An upright panel stands on the base tray of a welding cart, props the rear of two shelves, stops side sway, and holds a 178 mm gas cylinder behind it with two chains at different heights (3 mm wire, links 12 mm wide, up to 130 N rearward at each end), which must hook in without tools. Heights are from the tray's floor: the tray is 287 mm wide inside with lips 33.5 mm high, and the shelves are 290 mm wide outside, with M6 side bolts at 13.5 mm (tray), 354.5 mm and 506 mm (shelves), all 13 mm ahead of the panel's rear face; one more bolt goes through the tray's floor on the centre line, also 13 mm ahead, and one through a bracket on the panel's front at 504.5 mm. The shelves end 2.3 mm ahead of the rear face, the top one's lip leans over above 525 mm, and 20,000 painted panels are needed a year.

Only 2.3 mm is free behind the shelves, so the panel is a flat sheet, 1.5 mm DC01, with everything folded forward. That also leaves the cylinder's side free of folds. It is blanked, folded and powder coated.

The side lips are 294 mm apart outside and pass round the shelves with 0.5 mm a side, for paint and fold scatter. Below 34.5 mm, just above the tray's lips, the panel steps in to two tabs 286 mm across, with the same play inside the tray. A round relief 10 mm across eases each step. A foot folded forward takes the floor bolt.

Each chain has two keyholes, 140 mm apart. The 18 mm eye passes a 12 mm link. The 4 mm slot takes the 3 mm wire of a link on edge, and the next link, lying crosswise, cannot follow. The slot runs down to 30 mm below the eye's centre, so the chain's own weight keeps it seated. The panel ends at 520.5 mm, under the leaning lip.

The part in OpenSCAD (millimetres):

```openscad
// Rear panel.

$fn = 96;

eps = 0.01;

SIDES = [-1, 1];
SHEET = 1.5;  // every inside bend radius is one thickness
BEND = 2 * SHEET;  // outside radius of a fold
CORNER_R = 2;
RELIEF_R = 1;  // a round relief where two folds meet
BOLT_HOLE = 7;  // clearance for M6, with room for the powder coat
TRAY_W = 290;  // outside width of the base tray and of both shelves
BASE_LIP = 35;
BASE_Z = 108;
MID_Z = 449;
MID_BOLT_UP = 15;
TOP_Z = 625;
TOP_BOLT_DOWN = 11;
TOP_SLOPE = 10;
NEST_GAP = 0.5;  // a side, where one folded piece goes into another: room for two powder coats and the scatter of the folds
PANEL_TOP = 630;
PANEL_LIP = 24;
PANEL_BOLT_IN = 13;
PANEL_BOLT_UP = 15;
PANEL_STEP = BASE_LIP - SHEET + 1;  // just above the bottom tray's lips the panel steps in, to two tabs
PANEL_SLOT = 10;
TOP_GAP = 3.2;  // from the panel's rear face to the rear edge of the top shelf's floor
KEY_EYE = 18;
KEY_SLOT = 4;
KEY_DROP = 28;
KEY_Y = 70;  // a pair of keyholes for each chain
KEY_Z = [228, 557];
CLEAT_DOWN = 16;
PANEL_W = TRAY_W + 2 * (SHEET + NEST_GAP);  // the panel's lips lie outside the upper trays,
TABS_W = TRAY_W - 2 * (SHEET + NEST_GAP);  // and its tabs inside the bottom tray
PANEL_Z = BASE_Z + SHEET;  // the panel's foot in the cart; the panel is drawn lying flat, with its height along x
TOP_BOLT_Z = TOP_Z - TOP_BOLT_DOWN / cos(TOP_SLOPE) + (PANEL_BOLT_IN - TOP_GAP) * tan(TOP_SLOPE);
PANEL_BOLTS = [for (z = [BASE_Z + PANEL_BOLT_UP, MID_Z + MID_BOLT_UP, TOP_BOLT_Z]) [z - PANEL_Z, PANEL_BOLT_IN]];

top = PANEL_TOP - PANEL_Z;
wide = PANEL_W / 2 - BEND;
narrow = TABS_W / 2 - BEND;
foot = [[BEND, narrow - RELIEF_R], [BEND, -narrow + RELIEF_R]];
tab_start = BEND + RELIEF_R;
tab_end = PANEL_STEP - PANEL_SLOT;
tabs = [[[tab_start, -narrow], [tab_end, -narrow]], [[tab_end, narrow], [tab_start, narrow]]];
sides = [[[PANEL_STEP, -wide], [top, -wide]], [[top, wide], [PANEL_STEP, wide]]];
keys = [for (z = KEY_Z, s = SIDES) [z - PANEL_Z, s * KEY_Y]];

// A folded lip on the edge from start to end of a sheet that lies to its left; height is taken over the sheet.
module lip(start, end, height, t = SHEET) {
    edge = end - start;
    length = norm(edge);
    translate([start[0], start[1], 0])
        rotate([0, 0, atan2(edge[1], edge[0])])
            intersection() {
                // section of the fold
                translate([-eps, 0, 0])
                    rotate([90, 0, 90])
                        linear_extrude(length + 2 * eps)
                            polygon(concat(
                                [[eps, 0]],
                                [for (i = [0:24]) let (a = 270 - i * 90 / 24) [2 * t * cos(a), 2 * t + 2 * t * sin(a)]],
                                [[-2 * t, height + eps], [-t, height + eps]],
                                [for (i = [0:24]) let (a = 180 + i * 90 / 24) [t * cos(a), 2 * t + t * sin(a)]],
                                [[eps, t]]
                            ));
                // outline with rounded free corners
                translate([0, 2 * eps, 0])
                    rotate([90, 0, 0])
                        linear_extrude(2 * t + 4 * eps)
                            hull() {
                                translate([0, -eps])
                                    square([length, height - CORNER_R + eps]);
                                for (x = [CORNER_R, length - CORNER_R])
                                    translate([x, height - CORNER_R])
                                        circle(CORNER_R);
                            }
            }
}

module keyhole() {
    circle(d = KEY_EYE);
    hull()
        for (x = [-KEY_DROP, 0])
            translate([x, 0])
                circle(d = KEY_SLOT);
}

// flat sheet, with its reliefs, slots and keyholes
module sheet() {
    linear_extrude(SHEET)
        difference() {
            union() {
                translate([BEND, -narrow])
                    square([top - BEND, 2 * narrow]);
                translate([PANEL_STEP, -wide])
                    square([top - PANEL_STEP, 2 * wide]);
            }
            for (s = SIDES) {
                translate([BEND, s * narrow])
                    circle(RELIEF_R);
                translate([PANEL_STEP - PANEL_SLOT / 2, s * narrow])
                    circle(d = PANEL_SLOT);
            }
            for (p = keys)
                translate(p)
                    keyhole();
        }
}

difference() {
    union() {
        sheet();

        // folded lips
        for (e = concat(sides, tabs, [foot]))
            lip(e[0], e[1], PANEL_LIP);
    }

    // bolt holes through the side lips, the foot and the sheet
    for (p = PANEL_BOLTS)
        translate([p[0], 0, p[1]])
            rotate([90, 0, 0])
                cylinder(h = 2 * TRAY_W, d = BOLT_HOLE, center = true);
    translate([-eps, 0, PANEL_BOLT_IN])
        rotate([0, 90, 0])
            cylinder(h = SHEET + 2 * eps, d = BOLT_HOLE);
    translate([top - CLEAT_DOWN, 0, -eps])
        cylinder(h = SHEET + 2 * eps, d = BOLT_HOLE);
}
```
